The last wheel in a window actuator's gearbox is yours: 4,000 a year, running in grease.

It turns with a shaft whose 5.9 mm square is 10 mm long. Call the square's lower end zero. A bush flange, 15 mm across, lies 0.2 mm below zero, and a retaining clip sits at 10 mm. The wheel must come off again when the clip is removed.

The driving pinion has 12 teeth, module 0.8, 20 degrees, shifted outward by 0.3 of the module. Its teeth run from 0.5 to 12.5 mm, at a centre distance of 17.6 mm. The reduction is 8:3. Nothing may reach further than 13.8 mm from the axis, close to the gearbox's wall.

Torque at the wheel, with the friction from there to the rack, is 4.6 N m, rising to 12.9 N m in a jam.

A reduction of 8:3 from 12 teeth gives 32. To keep the 17.6 mm centre distance, the wheel is shifted inward by the same 0.3 that the pinion is shifted outward. Its tips then lie 13.4 mm from the axis, inside the 13.8 mm limit.

The tooth force is 4.6 N m / 12.8 mm = 360 N. On teeth 9 mm wide, with a form factor of 0.3, that is about 167 MPa, and 467 MPa in a jam. Acetal would yield at the working load already, so the wheel is 42CrMo4, hobbed and hardened.

A 6 mm square hole is broached through. It carries the torque and still lets the wheel slide off.

A hub 13 mm across and 1 mm high faces the bush, so the teeth stay clear of the flange. Teeth and hub together fill the 10 mm up to the clip.

CAD program (build123d, mm):

```python
"""Output gear. z = 0 is the lower face of the teeth, 1 mm above the lower end of the shaft's square."""

from math import acos, cos, pi, radians, sin, tan
from build123d import *

PRESSURE_ANGLE = 20
SHIFT = 0.3
BACKLASH = 0.06
OUTPUT_Z = 32
OUTPUT_MODULE = 0.8
OUTPUT_GEAR_W = 9
OUTPUT_HUB = (13, 1)
OUTPUT_SQUARE = 6
TOP = (Align.CENTER, Align.CENTER, Align.MAX)


def level(z):
    return Plane.XY.offset(z)


def polar(r, angle):
    return r * cos(angle), r * sin(angle)


def gear_outline(module, teeth, shift, z, backlash=BACKLASH):
    """Involute teeth at height z, the first one on +X."""
    pitch, alpha = module * teeth / 2, radians(PRESSURE_ANGLE)
    base, tip, root = pitch * cos(alpha), pitch + module * (1 + shift), pitch - module * (1.25 - shift)
    half = (module * (pi / 2 + 2 * shift * tan(alpha)) - backlash) / (2 * pitch) + tan(alpha) - alpha
    low = max(base, root + 0.3 * module)
    radii = [low + (tip - low) * k / 4 for k in range(5)]
    flank = [(r, half - tan(acos(base / r)) + acos(base / r)) for r in radii]
    step, foot = 2 * pi / teeth, flank[0][1] + 0.15 * module / root
    with BuildSketch(level(z), mode=Mode.PRIVATE) as outline:
        with BuildLine(mode=Mode.PRIVATE) as tooth:
            for side in (-1, 1):
                Line(polar(root, side * foot), polar(low, side * flank[0][1]))
                Spline(*[polar(r, side * a) for r, a in flank])
            ThreePointArc(polar(tip, -flank[-1][1]), (tip, 0), polar(tip, flank[-1][1]))
            ThreePointArc(polar(root, foot), polar(root, step / 2), polar(root, step - foot))
        make_face([edge.rotate(Axis.Z, 360 * k / teeth) for k in range(teeth) for edge in tooth.edges()])
    return outline.sketch


with BuildPart() as gear:
    extrude(gear_outline(OUTPUT_MODULE, OUTPUT_Z, -SHIFT, 0), OUTPUT_GEAR_W, dir=(0, 0, 1))
    Cylinder(OUTPUT_HUB[0] / 2, OUTPUT_HUB[1], align=TOP)
    Box(OUTPUT_SQUARE, OUTPUT_SQUARE, 3 * OUTPUT_GEAR_W, mode=Mode.SUBTRACT)

result = gear.part
```
